Four pads carry a 1,100 kg electric motor on a flat welded steel platform. Please design the pad.

Heights from the platform's top face: the shaft axis must lie at 370 mm. The motor's axis is 317.5 mm above the soles of its feet, and a 2.5 mm shim goes under each foot. The shim is 96 × 120 mm with its hole in the middle, and the whole of it must be supported.

Each foot is held by an M20 stud that reaches 40 mm below the foot's sole. From the stud's axis, the platform's edge is 108 mm away across the shaft and 79 mm away along it. Peak motor torque is 1,800 N m, and the studs stand 508 mm apart across the shaft. Indoors, painted surroundings. 240 a year.

Height comes first: 370 - 317.5 - 2.5 leaves 50 mm. That suits standard flat bar, 150 × 50 mm in S235, sawn to 144 mm lengths and welded to the platform. Nothing needs milling to shape.

The 144 × 150 mm top leaves 24 and 15 mm round the shim, so the foot can be shifted during alignment and still bear fully.

A central M20 thread runs right through. The stud enters 37.5 mm, nearly twice its diameter, which is ample in mild steel and avoids a nut under the platform.

The weight puts 2.7 kN on each pad. Peak torque adds or removes 1,800 / 0.508 / 2 = 1.8 kN, so every pad stays pressed down and the stud only has to clamp.

The part in build123d (millimetres):

```python
"""Motor pad."""

import math
from collections import namedtuple
from build123d import *

Z = Vector(0, 0, 1)
CUT = Mode.SUBTRACT
Size = namedtuple("Size", "d wall reach band grip pitch", defaults=(0, 0, 0, 0))
DN8, DN15, DN20 = Size(13.7, 3, 21, 21, 10, 1.411), Size(21.3, 3.7, 28, 30, 13, 1.814), Size(26.9, 4, 33, 37, 14, 1.814)
COARSE = {4: 0.7, 5: 0.8, 6: 1, 8: 1.25, 10: 1.5, 12: 1.75, 16: 2, 20: 2.5, 24: 3, 30: 3.5}
NPT_CORES = {DN8.d: 11.9, DN15.d: 18.9, DN20.d: 24.5}  # core sizes for pipe threads; the pad has none
PAD = (144, 150, 50)


def holes(d, points, way, depth, mode=CUT):
    add([Solid.make_cylinder(d / 2, depth, Plane(p, z_dir=way)) for p in points], mode=mode)


class Drilling(namedtuple("Drilling", "d places way depth pitch reamed", defaults=(0, False))):
    """Like holes; with a pitch they are tapped to their depth, and drilled deeper at the core size."""

    @property
    def core(self):
        return NPT_CORES.get(self.d) or round(self.d - self.pitch, 1)

    @property
    def core_depth(self):
        return self.depth + math.ceil(2 * self.pitch)


def threaded(d, places, way, depth):
    return Drilling(d, places, way, depth, COARSE[d])


def drill(*table):
    for row in table:
        holes(row.d, row.places, row.way, row.depth)
        if row.pitch:
            holes(row.core, row.places, row.way, row.core_depth)


def block(xs, ys, zs, r=0, axis=None, mode=Mode.ADD):
    """A box between limits, rounded along one axis or all over."""
    (x0, x1), (y0, y1), (z0, z1) = sorted(xs), sorted(ys), sorted(zs)
    box = Solid.make_box(x1 - x0, y1 - y0, z1 - z0, Plane((x0, y0, z0)))
    add(box.fillet(r, box.edges().filter_by(axis) if axis else box.edges()) if r else box, mode=mode)


def both(half):
    return -half, half


def motor_pad_holes():
    return [threaded(20, [Z * PAD[2]], -Z, PAD[2])]


with BuildPart() as pad:
    block(both(PAD[0] / 2), both(PAD[1] / 2), (0, PAD[2]))
    drill(*motor_pad_holes())

result = pad.part
```
